Two of these, back to back, make the piston of an 80 mm air cylinder. Heights are from the plane where they meet.

- Between them: a magnet ring 70 x 40 x 4, an O-ring 12 x 2 round the rod, and over the magnet a guide band, 76.8 mm inside and 4.9 mm wide.
- The rod's 12 mm stub passes through. Its shoulder, or a 24 mm washer with an M12 nut, clamps each outer side at 4.5 with about 14.6 kN.
- Each half carries a lip seal, 72 mm inside and 3 mm high.
- A rubber stop meets the piston at 8.2, and gives about 0.7 mm at 10 bar.
- At the stop, the cap's hub, 29 mm across, reaches in to 6.3. A cushion seal of 40 mm has its lip, 39.2 mm inside when free, at 12.6, and the gallery beyond it ends at 22.5. The last 7 mm of travel must be cushioned.
- Pressure up to 14 bar from either side. 20,000 a year.

Splitting the piston at the magnet's middle lets a closed ring go in, and makes both halves the same part. It is round throughout, so it is turned from 6061-T6, with bore, seats and seal groove in one chucking to keep them concentric.

Each half has a pocket 2.05 mm deep for the magnet. Outside the pocket a rim remains, and the two rims meet and carry the guide band over its whole width. A bevel at the bore forms half of the O-ring's groove.

The cushion spigot is a tube, 40 mm outside, that ends at 20.4. It passes the seal's lip by 7.8 mm. The lip closes on the lead-in 0.4 mm from the tip, where that has grown to 39.2 mm, so the last 7.4 mm of travel are cushioned. The tube stops 2.1 mm before the gallery's end. Its 31 mm bore makes room for the washer and nut on one side, and on the other clears the hub by 1 mm all round. The web of 4.5 mm stops 1.8 mm from that hub. When the rubber gives 0.7 mm, 1.4 mm is left before the gallery's end and 1.1 mm before the hub. At 14 bar it gives at most 1 mm, in proportion to the pressure, and 1.1 mm and 0.8 mm are left.

The model, in CadQuery:

```python
"""Piston half."""

import cadquery as cq

CHAMFER = 0.4
FILLET = 0.4
PISTON_HALF, PISTON_D, FLANGE_D = 8.2, 79, 75.5
WEB = 4.5
STUB_D = 12
SLEEVE_D, SLEEVE_BORE, SLEEVE_H, SLEEVE_LEAD = 40, 31, 12.2, (0.6, 1.2)  # the cushion spigot
MAGNET_D, MAGNET_BORE, MAGNET_H = 70, 40, 4  # about 4 mT at the position switches on the outside of the barrel
BAND_SEAT = 76.8
BAND_W = 4.9
MAGNET_SEAT, MAGNET_POCKET, MAGNET_LEAD = MAGNET_BORE - 0.3, MAGNET_D + 0.4, 0.3
MAGNET_STEP, BAND_STEP = MAGNET_H / 2 + 0.05, BAND_W / 2 + 0.1
SEAL_SEAT, SEAL_GROOVE = 72, (3.6, 6.8)
RING_VEE = 2.05

r, tip = STUB_D / 2, PISTON_HALF + SLEEVE_H
near, far = SEAL_GROOVE
inner, outer = MAGNET_SEAT / 2, MAGNET_POCKET / 2

# the half section (radius, z), turned about the piston's axis
half = (
    cq.Workplane("XZ")
    .moveTo(r, RING_VEE)
    .lineTo(r + RING_VEE, 0)  # half the O-ring's groove
    .lineTo(inner - MAGNET_LEAD, 0)
    .lineTo(inner, MAGNET_LEAD)
    .lineTo(inner, MAGNET_STEP)
    .lineTo(outer, MAGNET_STEP)
    .lineTo(outer, MAGNET_LEAD)
    .lineTo(outer + MAGNET_LEAD, 0)
    # the two rims meet over the magnet, and carry the band's whole width
    .lineTo(BAND_SEAT / 2, 0)
    .lineTo(BAND_SEAT / 2, BAND_STEP)
    .lineTo(PISTON_D / 2, BAND_STEP)
    .lineTo(PISTON_D / 2, near)
    .lineTo(SEAL_SEAT / 2, near)
    .lineTo(SEAL_SEAT / 2, far)
    .lineTo(FLANGE_D / 2, far)
    .lineTo(FLANGE_D / 2, PISTON_HALF - CHAMFER)
    .lineTo(FLANGE_D / 2 - CHAMFER, PISTON_HALF)
    # cushion spigot and its lead-in
    .lineTo(SLEEVE_D / 2 + FILLET, PISTON_HALF)
    .tangentArcPoint((SLEEVE_D / 2, PISTON_HALF + FILLET), relative=False)
    .lineTo(SLEEVE_D / 2, tip - SLEEVE_LEAD[1])
    .lineTo(SLEEVE_D / 2 - SLEEVE_LEAD[0], tip)
    .lineTo(SLEEVE_BORE / 2 + CHAMFER, tip)
    .lineTo(SLEEVE_BORE / 2, tip - CHAMFER)
    .lineTo(SLEEVE_BORE / 2, WEB + FILLET)
    .tangentArcPoint((SLEEVE_BORE / 2 - FILLET, WEB), relative=False)
    .lineTo(r + CHAMFER, WEB)
    .lineTo(r, WEB - CHAMFER)
    .close()
    .revolve(360, (0, 0, 0), (0, 1, 0))
)

result = half
```
